- Holds a glass encoder scale on top of a moving steel rail, in line with its travel. The carrier is glued to the rail; the glass is bedded on silicone, with one spot of epoxy.
- Datum: the rail's output end, its centreline and its top face.
- Scale: 18 x 6 x 1.5 mm, from x 4 to 22, with its upper face at z 2.4. It must sit against a definite end.
- Rail: 2 mm thick, with two 1.55 mm holes at x 7.5 and 20.5, y -2.5. Friction pads slide along its underside, so nothing may come through.
- Two countersunk screws at x 2.6, y ±2.8, 4.6 mm across the sink, must stay free.
- Fixed screw ends pass above at z 2.1, from y ±3.45 outward.
- The rail jerks forward 2,000 times a second; keep the part light. 10 to 35 °C.
- One per motor, 100 motors a year.

Glass and carrier should grow alike, and the part has to be light. Titanium does both, and it mills well enough for a part this small.

The bed is 0.9 mm thick, which puts the top of the 1.5 mm glass at 2.4 mm. Two side lips, 6.1 mm apart, keep the scale straight, and a 1 mm lip at the far end is its stop. The side lips end 3 mm before that stop, so a cutter can pass straight across and leave the stop square down to the bed. All lips are 0.7 mm high and stay 0.5 mm under the fixed screws.

Underneath, two pegs of 1.5 mm fit the rail's holes. They are 1 mm long, half the rail's thickness, so they can't reach the pads. The carrier starts at x 5, just behind the countersinks, and the glass overhangs it by 1 mm. So the glass covers the last 0.9 mm of the countersinks, 0.9 mm above the rail. A key still reaches both screws, but they must be in before the glass goes on, and backing them out under it would lift or break it: take the glass off first.

CAD program (build123d, mm):

```python
"""Scale carrier.

The solid's x starts at the carrier's front end, 5 mm behind the rail's output end; its z starts at the rail's top face.
CARRIER_X and SCALE_X count from a point 2.7 mm behind the rail's output end.
"""

from build123d import *

LEAD_IN = 0.3
AXIS_Z = 7.6
RAIL_T = 2
RAIL_GAP = 6.6
BASE_FLANGE_T = 1.6
HOUSING_H = 16.2
ROOF_Z = BASE_FLANGE_T + HOUSING_H
READ_GAP = 2.5
SCALE_L, SCALE_W, SCALE_T = 18, 6, 1.5
SCALE_X = 1.3  # the head reads it from 2.5 to 12.5
CARRIER_X, CARRIER_W, CARRIER_LIP, SCALE_PLAY = 2.3, 7.7, 0.7, 0.1
END_STOP_T, END_RELIEF = 1, 3  # the scale lies against a lip at the carrier's end
PEG_XS = (2.5, 15.5)
PEG_Y = -2.5
PEG_D = 1.5
PEG_H = 1
CARRIER_L = SCALE_X + SCALE_L + END_STOP_T - CARRIER_X
RAIL_TOP_Z = AXIS_Z + RAIL_GAP / 2 + RAIL_T
CARRIER_T = ROOF_Z - READ_GAP - SCALE_T - RAIL_TOP_Z
DOWN = (Align.CENTER, Align.CENTER, Align.MAX)
ALONG = (Align.MIN, Align.CENTER, Align.MIN)

bed = CARRIER_L - END_STOP_T
with BuildPart() as carrier:
    Box(CARRIER_L, CARRIER_W, CARRIER_T + CARRIER_LIP, align=ALONG)
    with Locations((0, 0, CARRIER_T)):
        Box(bed, SCALE_W + SCALE_PLAY, CARRIER_LIP, align=ALONG, mode=Mode.SUBTRACT)
    with Locations((bed - END_RELIEF, 0, CARRIER_T)):
        Box(END_RELIEF, CARRIER_W, CARRIER_LIP, align=ALONG, mode=Mode.SUBTRACT)
    lips = carrier.edges().filter_by(Axis.X).group_by(Axis.Z)[-1]
    chamfer(lips.filter_by(lambda edge: abs(edge.center().Y) < SCALE_W / 2 + SCALE_PLAY), LEAD_IN)
    with Locations(*[(x, PEG_Y) for x in PEG_XS]):
        Cylinder(PEG_D / 2, PEG_H, align=DOWN)
    chamfer(carrier.edges().group_by(Axis.Z)[0], LEAD_IN)

result = carrier.part
```
